On the side of a paint robot's shoulder a rotary union delivers solvent paint at up to 20 bar through a hollow M6 spindle, 5 long, with a collar of 13. The spindle lies level; "up" and all heights here run outward along it from the collar. We need a small fitting on that spindle that turns the paint sideways into a hose union M8 x 1, 6 long with a nut 10 across, and also holds a 5 mm wire stay, threaded at its foot, which leaves above the hose and 29° round from it. The hose pulls with about 5 N, the outside gets paint and thinner every day, and 40 a year are wanted. Both paint threads, the spindle's and the hose union's, go in with medium threadlocker, which also seals them: the round post has no flat for a washer under the union's nut.

Paint, thinner and pressure ask for stainless steel, and 303 turns easily. The post is a plain bar, 16 across and 23 high, with chamfered ends.

No separate channel is drilled. The M6 hole comes up from below on the axis, and the M8 x 1 hole comes in from the side at a height of 9.5 and runs just past the axis. The two holes meet, and that elbow is the paint's way. The spindle ends 5 up, below the side hole, so it doesn't block it.

The stay's M5 thread sits at 18.5. That leaves 2.5 mm of metal between it and the hose union's thread, so the stay never opens the paint's way. The 5 N pull is negligible for this section. Both side holes are tapped in a jig that sets the 29°.

The model, in CadQuery:

```python
"""Hose post."""

import cadquery as cq

POINT = 0.18  # of a 140 degree drill, in diameters
PITCH = {2.5: 0.45, 3: 0.5, 4: 0.7, 5: 0.8, 6: 1, 8: 1.25, 10: 1.5, 12: 1.75, 16: 2}


def tap(d, depth, pitch=None):
    """A tapped hole with its core drilled deeper, from the origin up along Z."""
    pitch = pitch or PITCH[d]
    core, deep = d - pitch, depth + 2 * pitch
    return (
        cq.Workplane("XZ")
        .polyline([
            (0, 0),
            (d / 2, 0),
            (d / 2, depth),
            (core / 2, depth),
            (core / 2, deep),
            (0, deep + POINT * core),
        ])
        .close()
        .revolve(360, (0, 0), (0, 1))
    )


def around(hole, r, z, turn):
    """The hole laid towards the Z axis, from radius r at height z."""
    return (
        hole.rotate((0, 0, 0), (0, 1, 0), -90)
        .translate((r, 0, z))
        .rotate((0, 0, 0), (0, 0, 1), turn)
    )


POST_D, POST_HEIGHT, HOSE_HEIGHT, STAY_HEIGHT, HOSE_TURN, STAY_TURN = 16, 23, 9.5, 18.5, 152, 181
STAY_D = 5
STAY_THREAD = 8
NIPPLE = (8, 6)  # its thread and the length of that
ROTARY_THREAD = (6, 5)

result = (
    cq.Workplane("XY")
    .circle(POST_D / 2)
    .extrude(POST_HEIGHT)
    .edges("%CIRCLE")
    .chamfer(1.5)
    .cut(tap(ROTARY_THREAD[0], ROTARY_THREAD[1] + 2))
    .cut(around(tap(NIPPLE[0], NIPPLE[1] + 1.5, 1), POST_D / 2, HOSE_HEIGHT, HOSE_TURN))
    .cut(around(tap(STAY_D, STAY_THREAD + 1.5), POST_D / 2, STAY_HEIGHT, STAY_TURN))
)
```
